The owner sets a mower's cutting height with this knob. It turns 150 degrees each way and clicks into 15 even levels, which takes about 1 N m. Every second level needs a mark that can be read against a line on the deck, straight behind the knob's axis.

It sits on a hexagonal stub of acetal, 10 across flats at its foot and narrowing by 0.5 degrees a side, with a 6 mm bore, that stands up from height 253 to 264 on a vertical axis. Below it a fixed cone, 62 across at its top, ends at height 252 and holds a shaft seal that the knob should shelter from rain. Other controls leave a circle of 90 mm round the axis.

One warning: people grab whatever sticks up, and this must never become the thing by which a 14 kg mower is lifted. Wet hands, gloves, sun. 20,000 a year.

At 70 mm across, the knob turns with 1 N m/0.07 m = 14 N at each side of the rim, easy with a wet glove. It also overhangs the 62 mm cone, so rain drips off outside the seal. Its rim ends 1 mm above the cone.

It is moulded in PA6 as a cap 2.4 to 2.8 mm thick, with six ribs from hub to rim instead of a solid body that would sink. The hub's hexagonal socket is 10.1 mm across flats, 0.1 mm wider than the stub, and 13 mm deep. The hub rests on the shoulder of the 12 mm shaft at the stub's foot. Torque goes through the flats, but a strong upward pull takes the knob off in the hand, so that the mower stays on the ground. A press fit 0.09 mm tight would hold too hard. Reckoned as a round hub, it presses when new with about 2.8 MPa if the nylon is damp and 5.7 MPa if it is dry, on π × 10 × 11 = 346 mm². At a friction of 0.2 the knob would come off at 190 to 390 N, but the mower weighs only 14 × 9.81 = 137 N and could be lifted by it.

So a bowed leaf of stainless spring steel holds the knob, in a recess 5 mm wide and 1 mm deep in the socket's left flat. The leaf is 4.6 mm wide and 0.4 mm thick, bears at two places 11 mm apart and stands 1.34 mm high when free. The gap of 1.1 mm between recess and stub squeezes it by 0.24 mm, which takes about 40 N. Barbs at its upper end keep it in the knob. Pressing with 40 N, the spring lets go at about 2 × 0.2 × 40 = 16 N.

Eight radial grooves, 42.9 degrees apart, mark every second level. They are moulded into the top and open toward the rim, where they meet the line on the deck. But a knob that was pulled off could go back on a plain hexagon in six ways, and in five of them the marks would be wrong by at least 60/21.4 = 2.8 levels. So the socket's front corner, as the knob stands at its middle setting, is filled to 5.05 mm from the axis. The stub's designer is asked to cut the same corner of the stub to a flat that lies 5 mm from the axis at its foot and leans in by 0.5 degrees like the other sides; without it the knob doesn't go on. The knob then fits in one way only: in the other five a whole corner of the stub, 5.66 mm from the axis even at its top, meets the filling.

CAD program (build123d, mm):

```python
"""Height knob at its middle setting, about its axis; x points forward."""

import math
from build123d import *

RIB = 1.8
PLAY = 0.05  # between stub and socket, on each side
KNOB_D = 70
KNOB_Z = 253
KNOB_TOP = 270
KNOB_SHAFT = 12
KNOB_SWING = 150
LEVELS = 15
KNOB_STUB = 10  # hexagon
STUB_KEY = 5  # from the axis to the flat on the stub's front corner
SPRING_W = 5  # width and depth of the leaf spring's recess
SPRING_DEPTH = 1


def outline(points, z=0, inset=0):
    """A closed wire through corners (x, y, radius), drawn in by inset."""
    corners = [Vector(p[0], p[1], z) for p in points]
    hand = math.copysign(1, sum(a.X * b.Y - b.X * a.Y for a, b in zip(corners, corners[1:] + corners[:1])))
    bends = []
    for k, corner in enumerate(corners):
        u, v = (corner - corners[k - 1]).normalized(), (corners[(k + 1) % len(corners)] - corner).normalized()
        turn = math.atan2(u.cross(v).Z, u.dot(v))
        inward = Vector(-u.Y - v.Y, u.X + v.X).normalized() * hand
        corner += inward * (inset / math.cos(turn / 2))
        if len(points[k]) < 3 or not points[k][2]:
            bends.append((corner,))
            continue
        convex = math.copysign(1, turn * hand)
        radius = max(points[k][2] - inset * convex, 0.5)
        reach = radius * math.tan(abs(turn) / 2)
        bends.append((corner - u * reach, corner + inward * (convex * radius * (1 / math.cos(turn / 2) - 1)), corner + v * reach))
    edges = []
    for bend, after in zip(bends, bends[1:] + bends[:1]):
        if len(bend) > 1:
            edges.append(Edge.make_three_point_arc(*bend))
        edges.append(Edge.make_line(bend[-1], after[0]))
    return Wire(edges)


def slope(degrees):
    return math.tan(math.radians(degrees))


def prism(points, z0, z1, draft=1, inset=0):
    """The outline at z0, narrowing by the draft toward z1."""
    if not draft:
        return Solid.extrude(Face(outline(points, z0, inset)), (0, 0, z1 - z0))
    foot, top = outline(points, z0, inset), outline(points, z1, inset + abs(z1 - z0) * slope(draft))
    sides = [Face(Wire.make_polygon([a @ 0, a @ 1, b @ 1, b @ 0])) if a.geom_type == GeomType.LINE else Face.make_surface_from_curves(a, b) for a, b in zip(foot.edges(), top.edges())]
    return Solid(Shell([Face(foot), *sides, Face(top)]))


def peg(x, y, z0, z1, d, draft=1):
    """A round boss or hole of diameter d at z0, narrowing by the draft toward z1."""
    foot, height = Plane((x, y, z0), z_dir=(0, 0, z1 - z0)), abs(z1 - z0)
    return Solid.make_cone(d / 2, d / 2 - height * slope(draft), height, foot) if draft else Solid.make_cylinder(d / 2, height, foot)


def rib(a, b, z0, z1, thick=RIB, draft=0.5):
    """A straight rib from a to b, thick at its root z0."""
    a, b = Vector(*a), Vector(*b)
    across = Vector(a.Y - b.Y, b.X - a.X).normalized() * (thick / 2)
    return prism([tuple(p)[:2] for p in (a + across, a - across, b - across, b + across)], z0, z1, draft)


def turned(profile):
    """A solid of revolution about z from corners (r, z, radius)."""
    return Solid.revolve(Face(Plane.XZ * outline(profile)), 360, Axis.Z)


def polar(radius, degrees, x=0, y=0):
    return x + radius * math.cos(math.radians(degrees)), y + radius * math.sin(math.radians(degrees))


def ring(radius, count, first=0, x=0, y=0):
    return [polar(radius, first + 360 * k / count, x, y) for k in range(count)]


def hexagon(across, x=0, y=0):
    return ring(across / math.sqrt(3), 6, 0, x, y)


LEVEL_ANGLES = [180 - KNOB_SWING + k * 2 * KNOB_SWING / (LEVELS - 1) for k in range(LEVELS)]

front, *others = hexagon(KNOB_STUB + 2 * PLAY)
key = STUB_KEY + PLAY
key_half = (front[0] - key) * slope(60)
SOCKET = [(key, -key_half), (key, key_half), *others]  # its front corner is filled, so that the knob fits in one way only
recess = KNOB_STUB / 2 + PLAY + SPRING_DEPTH
SPRING_RECESS = [(SPRING_W / 2, 0), (SPRING_W / 2, recess), (-SPRING_W / 2, recess), (-SPRING_W / 2, 0)]

with BuildPart() as knob:
    add(turned([(0, KNOB_TOP), (KNOB_D / 2 - 0.5, KNOB_TOP - 1, 3), (KNOB_D / 2, KNOB_Z), (KNOB_D / 2 - 2.4, KNOB_Z), (KNOB_D / 2 - 2.9, KNOB_TOP - 3.6, 1), (0, KNOB_TOP - 2.8)]))
    add(peg(0, 0, KNOB_Z, KNOB_TOP - 2, KNOB_SHAFT + 4, -1))
    add([rib(polar(7.5, angle), polar(KNOB_D / 2 - 2, angle), KNOB_TOP - 2.5, KNOB_Z + 4, 1.5) for angle in range(0, 360, 60)])
    add(prism(SOCKET, KNOB_Z, KNOB_TOP - 4, 0.5), mode=Mode.SUBTRACT)  # pulls off, so that nobody lifts the mower by it
    add(prism(SPRING_RECESS, KNOB_Z, KNOB_TOP - 4, 0.5), mode=Mode.SUBTRACT)  # for a barbed leaf spring, which presses on the stub with 40 N
    for angle in LEVEL_ANGLES[::2]:  # a tick for every second level
        add(rib(polar(21, angle), polar(KNOB_D / 2 + 1, angle), KNOB_TOP - 1.5, KNOB_TOP + 1, 1.6, -3), mode=Mode.SUBTRACT)
    add(turned([(16, KNOB_TOP + 1), (16.2, KNOB_TOP - 1.1), (17.6, KNOB_TOP - 1.1), (17.8, KNOB_TOP + 1)]), mode=Mode.SUBTRACT)

result = knob.part
```
